- Lead water from a relief valve inside a robot's hood to the ground outside its tub.
- Datum: the middle of the valve's outlet mouth, which faces left.
- The outlet is a cutting-ring fitting for 10 mm tube, 10 mm deep.
- A pressure regulator stands 83 to 213 mm aft and reaches 14 mm left of the mouth. The hood's side is 94 mm to the left.
- The way down is a gap between the tub's end wall, 404 mm aft, and the hood's rear wall, 423 mm aft.
- The tub's wall tops out 104 mm below the datum; the hood's wall ends 146 mm below.
- An M5 hatch screw stands 4.5 mm proud inside the hood's rear wall, 35 mm left of the datum and 108.5 mm below.
- The hood lifts straight up with valve and pipe, with 1 mm of sideways play.
- Brief spills of clean or dirty water, open at the end. One per robot, 20 robots a year.

Two bends are enough: out to the left, aft past the regulator, then down through the gap. I use 10 × 1 mm stainless tube, which suits the cutting ring and needs no paint inside or out. A hose could sag or kink in the narrow gap.

Both bends have a 25 mm centreline radius. A first corner 26 mm left of the mouth would clear the regulator, but would keep only 11 mm of the first leg straight. That covers the 10 mm grip in the fitting, but the cutting ring's nut needs straight tube too, about 33 mm in all: the pipe would be 22 mm short and could not be fitted. So the first corner lies 50 mm left of the mouth, and 33.5 mm stays straight. From there the long run slants back to 26 mm left of the mouth at the drop. It clears the regulator by 18 mm and the hood's side by 40 mm.

The tube drops at 414 mm aft, leaving 5 mm to the tub, 4 mm to the hood's wall and 3 mm to the end of the hatch screw, all more than the hood's play. That leg is vertical, so it slides out as the hood lifts. It ends 143.5 mm below the mouth, well under the tub's rim, so water falls outside the tub.

The part in CadQuery (millimetres):

```python
"""Relief pipe, in the robot's coordinates: X aft, Y to the right, Z up from the ground. The middle of the valve's outlet mouth is RELIEF_MOUTH, at (80, -144, 379.5)."""

import cadquery as cq

SKIN = 2
DECK = 500
BEAM_T = 3
ELBOW_R = 60
FLANGE_T = 12
VALVE_FLANGE_T = 7
VALVE_LENGTH = 80
THREAD_RELIEF = 4
NIPPLE_FOOT = 12
FLANGE_Z = DECK - SKIN - BEAM_T
VALVE_Z = FLANGE_Z - FLANGE_T - VALVE_FLANGE_T - THREAD_RELIEF - VALVE_LENGTH / 2
MANIFOLD_Z = VALVE_Z - VALVE_LENGTH / 2 - NIPPLE_FOOT - ELBOW_R
MAIN_Y = -2 * ELBOW_R  # middle of the water pipe that carries the relief valve
WASTE_D, WASTE_WALL, WASTE_BEND, WASTE_GRIP, WASTE_X, WASTE_END = 10, 1, 25, 10, 494, 236  # tube diameter, wall, bend radius, depth in the fitting, X of the down leg and Z of its open end
Y = cq.Vector(0, 1, 0)
RELIEF_AT = 20
DRAIN_BOSS_LENGTH = 14
DRAIN_BOSS_FROM = 17.5
RELIEF_OUTLET_AT, RELIEF_OUTLET_REACH, RELIEF_CORNER_Y, RELIEF_Y = 28, 24, -194, -170  # the first corner lies farther out than the drop: cutting ring and nut need 33 mm of straight tube
RELIEF_MOUTH = cq.Vector(ELBOW_R + RELIEF_AT, MAIN_Y - RELIEF_OUTLET_REACH, MANIFOLD_Z + DRAIN_BOSS_FROM + DRAIN_BOSS_LENGTH + RELIEF_OUTLET_AT)
RELIEF_RUN = [RELIEF_MOUTH + Y * WASTE_GRIP, cq.Vector(RELIEF_MOUTH.x, RELIEF_CORNER_Y, RELIEF_MOUTH.z), cq.Vector(WASTE_X, RELIEF_Y, RELIEF_MOUTH.z), cq.Vector(WASTE_X, RELIEF_Y, WASTE_END)]
run = RELIEF_RUN

path = cq.Wire.makePolygon(run).fillet(WASTE_BEND)
tube = (
    cq.Workplane("XZ", origin=run[0].toTuple())
    .circle(WASTE_D / 2)
    .circle(WASTE_D / 2 - WASTE_WALL)
    .sweep(path)
)

result = tube
```
